Hand grip for setting the vacuum on a workshop pump; it is turned often, sometimes with dusty fingers.

- Core: a brass hexagon bush, 12 mm across flats and 17 mm long, with a 2 mm groove, 9.5 mm across, starting 12 mm from its inner end. This part is moulded round it; the inner 6 mm stay bare.
- Datum: the floor of a round well in the valve's body. The well is 58 mm across and 9 mm deep.
- At the middle setting the bush's inner end is 8 mm above the floor. From there the grip moves 8 mm in and 12 mm out as it turns.
- Only the bush may touch the floor.
- Load: hand torque, and about 100 N of pull through the bush.
- Yearly quantity 2,000.

A fluted grip round a metal core is one shot of injection moulding with the bush laid in the die. PA6 is tough enough for hard turning at the stops, and being black right through it needs no paint.

The grip is 56 mm across, which leaves 1 mm all round in the 58 mm well. Forty shallow flutes give a hold. The skirt's edge lies 0.5 mm above the bush's inner end, so at full inward travel the brass lands first and the skirt stays clear.

The skirt's wall and the top are both about 3 mm thick, so they cool evenly. Inside, an 18 mm boss wraps the outer 11 mm of the bush, with at least 2 mm over the hexagon's corners. It fills the groove, which takes the pull, while the flats take the torque. All walls have 1° of draft.

CAD program (FreeCAD, mm):

```python
"""Valve cap at its middle setting; z runs outward, and the floor of the body's well is at z = 47."""

from math import cos, pi, radians, sin, tan
import FreeCAD as App
import Part
from FreeCAD import Vector

DRAFT = 1
VALVE_CAP_D = 56
VALVE_TOP = 75
SKIRT_Z = 55.5
BUSH_HEX, BUSH_L, BUSH_BARE, BUSH_GROOVE = 12, 17, 6, (9.5, 12, 14)
BRIDGE = (40, 47)
EASE = 8
BUSH_Z = BRIDGE[1] + EASE


def slope(length, angle=DRAFT):
    return length * tan(radians(angle))


def tube(inside, outside, z0, z1):
    base = Vector(0, 0, z0)
    return Part.makeCylinder(outside / 2, z1 - z0, base).cut(Part.makeCylinder(inside / 2, z1 - z0, base))


def boss(d, z0, z1, draft=DRAFT):
    """A round boss that is d across at its tip, z1."""
    height = abs(z1 - z0)
    return Part.makeCone(d / 2 + slope(height, draft), d / 2, height, Vector(0, 0, z0), Vector(0, 0, z1 - z0))


def fluted(d, count, z0, z1):
    """A round grip with a chamfered top."""
    grip = boss(d - slope(2 * (z1 - z0)), z0, z1)
    grip = grip.makeChamfer(1.5, [e for e in grip.Edges if e.CenterOfMass.z > z1 - 0.01])
    flute = boss(2.2, z1 - z0, -1)
    flute.Placement = App.Placement(Vector(d / 2 + 0.7, 0, z0), App.Rotation(Vector(0, 1, 0), -DRAFT))
    flutes = [flute.rotated(Vector(0, 0, 0), Vector(0, 0, 1), (i + 0.5) * 360 / count) for i in range(count)]
    return grip.cut(flutes).removeSplitter()


def hexagon(flats, z0, z1):
    r = flats / 2 / cos(pi / 6)
    points = [Vector(r * cos(i * pi / 3), r * sin(i * pi / 3), z0) for i in range(6)]
    return Part.Face(Part.makePolygon(points + points[:1])).extrude(Vector(0, 0, z1 - z0))


roof = BUSH_Z + BUSH_L
cap = fluted(VALVE_CAP_D, 40, SKIRT_Z, VALVE_TOP)
cap = cap.cut([boss(VALVE_CAP_D - 6.5, SKIRT_Z, roof), boss(42, VALVE_TOP, VALVE_TOP - 0.4, 30)])
cap = cap.fuse(boss(BUSH_HEX + 6, roof, BUSH_Z + BUSH_BARE)).removeSplitter()

groove_d, groove_z0, groove_z1 = BUSH_GROOVE
bush = hexagon(BUSH_HEX, BUSH_Z, roof)
bush = bush.cut(tube(groove_d, 2 * BUSH_HEX, BUSH_Z + groove_z0, BUSH_Z + groove_z1))
cap = cap.cut(bush)

result = cap.removeSplitter()
Part.show(result)
```
